- Needed: 10 a year, one for each robot head.
- It stands at the front of a perforated deck and holds the power board upright behind it.
- Datum: deck's top face, middle of the panel, front of its upright wall.
- Deck: 3 mm thick, holes for M3 on a 5 mm grid; two at 10 mm either side of the middle and 18 mm back are free.
- Power board: 34 mm wide, from 4 to 56 mm above the deck, its front face 6 mm behind the datum. Three M3 screws at (±10, 13.5) and (0, 23.5), across and up.
- The supply plug is pushed and pulled by hand 48 mm up. The socket's pins stand out of the board's front there.
- The board's fuse and transistor need air.
- Room: 7 mm forward of the datum; 70 mm in height, as the head sweeps above.

The awkward load is the plug, 48 mm up, while the highest board screw is at 23.5. A ledge from 53 to 55 mm backs the board's top edge, above the socket's pins. It takes the push only. A pull draws the board off it and hangs on the screws, where the upper one takes (48 − 13.5) / 10, or about 3.5 times the pull: hold the board's top edge against the ledge with a thumb while unplugging. Two triangular gussets, 2 mm thick, tie the wall to a foot 23 mm long, with its two screw holes 18 mm back.

The wall is only 2 mm thick, stiffened by a rim that stands 5 mm forward. Three bosses, 4 mm long, set the board 6 mm behind the datum. Square openings of 3 mm at 5 mm pitch let air through and stop short of the bosses.

Wall, rim, bosses, ledge and foot point in three directions. Printing in nylon powder makes them in one piece without supports or a mould. The panel is 40 mm wide and 59 high.

The model, in build123d:

```python
"""Front panel. Stands on z = 0; the front of its web is y = 0."""

from build123d import *

SIDES = (-1, 1)  # the viewer's left and right
M3_CLEAR = 3.4
GRID = 5
GRID_HOLE = 3.2
PLATE_T = 3
PANEL_W = 40
PANEL_H = 59
PANEL_WEB, PANEL_RIM, PANEL_SIDE, PANEL_END = 2, 5, 2.5, 5
PANEL_COLUMNS, PANEL_ROWS, PANEL_FIRST_ROW, PANEL_VENT = 7, 9, 8.5, 3
PANEL_SCREWS = [(-10, 13.5), (10, 13.5), (0, 23.5)]
PANEL_BOSS_D, PANEL_BOSS_H = 6, 4
PANEL_FOOT_L, PANEL_FOOT_X, PANEL_FOOT_Y = 23, 10, 18
PANEL_REST_Z, PANEL_REST_W, PANEL_REST_H = 53, 24, 2  # a ledge in front of the board's top edge, clear of the socket's pins

face = Plane.XZ  # its normal points forward
with BuildPart() as panel:
    with BuildSketch(face.offset(-PANEL_WEB)):
        Rectangle(PANEL_W, PANEL_H, align=(Align.CENTER, Align.MIN))
    extrude(amount=PANEL_WEB + PANEL_RIM)
    chamfer(panel.edges().group_by(Axis.Z)[-1], 0.6)
    with BuildSketch(face):
        with Locations((0, PANEL_H / 2)):
            RectangleRounded(PANEL_W - 2 * PANEL_SIDE, PANEL_H - 2 * PANEL_END, 1)
    extrude(amount=PANEL_RIM, mode=Mode.SUBTRACT)
    with BuildSketch(face.offset(-PANEL_WEB)):
        with Locations(*PANEL_SCREWS):
            Circle(PANEL_BOSS_D / 2)
        with Locations((0, PANEL_REST_Z + PANEL_REST_H / 2)):
            Rectangle(PANEL_REST_W, PANEL_REST_H)
    extrude(amount=-PANEL_BOSS_H)
    with BuildSketch(face):
        with Locations((0, PANEL_FIRST_ROW + (PANEL_ROWS - 1) * GRID / 2)), GridLocations(GRID, GRID, PANEL_COLUMNS, PANEL_ROWS):
            Rectangle(PANEL_VENT, PANEL_VENT)
        with Locations(*PANEL_SCREWS):
            Rectangle(PANEL_VENT, PANEL_VENT, mode=Mode.SUBTRACT)
            Circle(GRID_HOLE / 2)
    extrude(amount=-PANEL_WEB - PANEL_BOSS_H, mode=Mode.SUBTRACT)
    with BuildSketch():
        Rectangle(PANEL_W, PANEL_FOOT_L, align=(Align.CENTER, Align.MIN))
        with Locations(*[(s * PANEL_FOOT_X, PANEL_FOOT_Y) for s in SIDES]):
            Circle(M3_CLEAR / 2, mode=Mode.SUBTRACT)
    extrude(amount=PLATE_T)
    with BuildSketch(*[Plane.YZ.offset(s * (PANEL_W - PANEL_WEB) / 2) for s in SIDES]):  # gussets
        Polygon((PANEL_WEB, PLATE_T), (PANEL_FOOT_L, PLATE_T), (PANEL_WEB, PANEL_FOOT_L), align=None)
    extrude(amount=PANEL_WEB / 2, both=True)

result = panel.part
```
